This plate closes the bottom of a field robot's body and carries its power electronics, under 1 kg in all.

Datum: centre of the frame's top, x forward, all in mm. Cross bars lie at x = ±153 and rails at y = ±85; both have slots for M4 nuts. Four corner posts stand on the plate at (±153, ±144), each drawn down by an M5 screw from below. The frame ends at x = ±163, and side panels stand at y = ±154.

To be carried:
- two driver boards on M3 standoffs, 42 x 42 pattern, centred at (0, ±62);
- three fuse blocks, two M4 screws 72 apart along y, centred at (116, ±106) and (70, -106);
- three relays, one M4 screw each, at (78, 112) and (-40, ±120).

Leads come up at (-122, 0), (62, 0) and (112, 0) through grommets for a 20 mm hole. What it carries is screwed on from above, with no access below by then. One piece.

Nobody can hold a nut under this plate, so its threads have to be part of it. I take 1.5 mm 5052 sheet and press in nine M4 nuts and eight M3 standoffs. The outline and the clearance holes are laser-cut; the 5.4 mm and 4.2 mm holes for pressed parts are drilled, because their grip depends on a true diameter.

The plate measures 326 x 307 mm with 3 mm corners: it covers the frame to both ends and leaves 0.5 mm to each side panel.

At the corners, 5.5 mm holes let the M5 screws through, so the posts clamp the plate to the cross bars. Ten M4 screws, six into the rails and four into the cross bars, hold it between them, so thin sheet doesn't drum. Three 20 mm holes take the grommets.

It stays bare, since 5052 withstands the damp that reaches its underside and a coat would only get in the way of the pressed parts.

The part in CadQuery (millimetres):

```python
"""Floor."""

import cadquery as cq

CLEAR = {2.5: 2.9, 3: 3.4, 4: 4.5, 5: 5.5}
CLINCH_HOLE = 5.4
STANDOFF_HOLE = 4.2
GROMMET_HOLE = 20
BAR = 20
AXLE_X = 153
HALF_W = 154
RAIL_Y = 85
SHEET = 1.5
CORNER_R = 3
FACE_X = AXLE_X + BAR / 2
POST_Y = HALF_W - BAR / 2
PANEL_GAP = 0.5
FLOOR_SCREWS = [(x, s * RAIL_Y) for x in (-120, -45, 36) for s in (-1, 1)]
FLOOR_BAR_SCREWS = [(sx * AXLE_X, sy * 40) for sx in (-1, 1) for sy in (-1, 1)]
FLOOR_GROMMETS = [(-122, 0), (62, 0), (112, 0)]
WHEEL_DRIVER_Y, RELAY_TAB, STOP_RELAY_AT, BRAKE_RELAYS_AT = 62, 22, (56, 112), [(-62, -120), (-62, 120)]
BLOCKS_AT = {"battery": (116, -106), "logic": (70, -106), "motor": (116, 106)}  # centres of the fuse blocks
BLOCK_PITCH = 72
DRIVER_PITCH = 42
SIDES = (-1, 1)


def pierce(sheet, pattern):
    """Round holes through the sheet, from {diameter: centres}."""
    for d, centres in pattern.items():
        holes = cq.Workplane("XY").pushPoints(centres).circle(d / 2).extrude(SHEET)
        sheet = sheet.cut(holes)
    return sheet


def grid(pitch, middle=(0, 0)):
    return [(middle[0] + sx * pitch[0] / 2, middle[1] + sy * pitch[1] / 2) for sx in SIDES for sy in SIDES]


BLOCK_SCREWS = [(x, y + s * BLOCK_PITCH / 2) for x, y in BLOCKS_AT.values() for s in SIDES]
RELAY_SCREWS = [(x + RELAY_TAB, y) for x, y in (STOP_RELAY_AT, *BRAKE_RELAYS_AT)]
FLOOR_CLINCH = BLOCK_SCREWS + RELAY_SCREWS
FLOOR_POSTS = [p for s in SIDES for p in grid((DRIVER_PITCH, DRIVER_PITCH), (0, s * WHEEL_DRIVER_Y))]

posts = grid((2 * AXLE_X, 2 * POST_Y))
floor = (
    cq.Workplane("XY")
    .rect(2 * FACE_X, 2 * (HALF_W - PANEL_GAP))
    .extrude(SHEET)
    .edges("|Z")
    .fillet(CORNER_R)
)
floor = pierce(floor, {
    CLEAR[5]: posts,
    CLEAR[4]: FLOOR_SCREWS + FLOOR_BAR_SCREWS,
    STANDOFF_HOLE: FLOOR_POSTS,
    CLINCH_HOLE: FLOOR_CLINCH,
    GROMMET_HOLE: FLOOR_GROMMETS,
})

result = floor
```
